- Connects the central steering arm of a patrol robot to one front wheel's knuckle.
- From the inner ball's centre as datum, the outer ball lies 263.5 mm outward, 14 mm forward and 30 mm lower with the wheels straight.
- Both ends take a bought rod end: male M10 stud, its tip 48 mm from the ball's centre, threaded from 19 mm outward, with a 5 mm lock nut.
- The length must be adjustable to set the wheels' toe.
- Loads: 1.8 kN of pull when both wheels hit a kerb; 0.9 kN of push, limited by a clutch.
- Hangs in the open behind the nose: water, mud, road salt.
- 200 a year.

The balls are √(263.5² + 14² + 30²) = 265.6 mm apart. I end the rod 25 mm from each ball, which leaves room for the lock nut on the thread and puts 23 mm of stud inside. The rod is thus 215.6 mm long.

It is a plain 14 mm bar of S355, faced, chamfered and tapped M10 at both ends, 27 mm deep. The weakest section is the ring round the thread: π/4 × (14² − 10²) = 75 mm², so 1.8 kN makes 24 MPa. Even a bar as thin as the studs' 8.2 mm core wouldn't buckle below 6 kN over the full 265.6 mm. The diameter is therefore set by wall round the thread, not by load.

Both threads have the same hand, so toe is set by taking one end off its bolt and turning it; half a turn moves it 0.75 mm. A rod that is round all along gives a spanner no hold while a lock nut is tightened, so this one has two flats, 12 mm apart and 12 mm long, milled at the middle of its length, where the bar is solid. They leave 144 mm² there, nearly twice the ring round the thread. Zinc plating keeps rust off the outside, but hardly gets deeper into a blind hole than the hole's diameter, so the rod ends are screwed in with waterproof grease.

The model, in build123d:

```python
"""Tie rod, along z from its inner end, which lies 25 mm from the inner ball's centre."""

import math
from build123d import *

KINGPIN_X = 256
STUD_FREE = 25
KNUCKLE_WEB = 21.5
KNUCKLE_T = 8
STEER_Y = 20
STEER_ARM = 66
STEER_SPREAD = 18
TIE_Y, TIE_INNER_Z, TIE_OUTER_Z, TIE_D = -60, 280, 250, 14  # the rods tilt 12 degrees at full rebound
PITCH = {3: 0.5, 4: 0.7, 5: 0.8, 6: 1, 8: 1.25, 10: 1.5, 12: 1.75}
CORE = {3: 2.5, 4: 3.3, 5: 4.2, 6: 5, 8: 6.8, 10: 8.5}
Z = Vector(0, 0, 1)
BOTH = (1, -1)


def tan(degrees):
    return math.tan(math.radians(degrees))


def at(origin, z, x=None):
    """A place with its z axis, and x axis if that matters."""
    z = Vector(z).normalized()
    return (Plane(origin, z_dir=z) if x is None else Plane(origin, Vector(x) - z * z.dot(x), z)).location


KNUCKLE_X = KINGPIN_X + KNUCKLE_WEB + KNUCKLE_T / 2
TIE_INNER = {s: Vector(s * STEER_SPREAD, STEER_Y - STEER_ARM, TIE_INNER_Z) for s in BOTH}
TIE_OUTER = {s: Vector(s * KNUCKLE_X, TIE_Y, TIE_OUTER_Z) for s in BOTH}
TIE_L = (TIE_OUTER[1] - TIE_INNER[1]).length - 2 * STUD_FREE


def half(*points):
    """The half section of a turned piece from (r, z) points; a third number chamfers that corner."""
    corners = []
    for k, p in enumerate(points):
        here = Vector(p[:2])
        corners += [here + (Vector(q[:2]) - here).normalized() * p[2] for q in (points[k - 1], points[(k + 1) % len(points)])] if len(p) > 2 else [here]
    return Plane.XZ * Face(Wire.make_polygon(corners))


def tapped(start, way, d, depth):
    """A blind tapped hole: the thread at its major diameter, then the core hole with the drill's point."""
    core, deep = CORE[d] / 2, depth + 3 * PITCH[d]
    section = half((0, 0), (d / 2, 0), (d / 2, depth), (core, depth), (core, deep), (0, deep + core / tan(70)))
    return at(start, way) * Solid.revolve(section, 360, Axis.Z)


def cut(*solids, frame=None):
    """Takes solids from the piece that is being built; frame is the piece's own place, if they stand in the robot's."""
    add([frame.inverse() * s if frame else s for s in solids], mode=Mode.SUBTRACT)


TIE_THREAD = 27
TIE_FLATS, TIE_FLATS_L = 12, 12  # across the spanner flats, and their length

with BuildPart() as rod:
    revolve(half((0, 0), (TIE_D / 2, 0, 0.5), (TIE_D / 2, TIE_L, 0.5), (0, TIE_L)), Axis.Z)
    cut(tapped((0, 0, 0), Z, 10, TIE_THREAD), tapped(Z * TIE_L, -Z, 10, TIE_THREAD))
    with Locations(*((s * (TIE_FLATS + TIE_D) / 2, 0, TIE_L / 2) for s in BOTH)):
        Box(TIE_D, TIE_D, TIE_FLATS_L, mode=Mode.SUBTRACT)  # a spanner holds the rod here while a lock nut is turned

result = rod.part
```
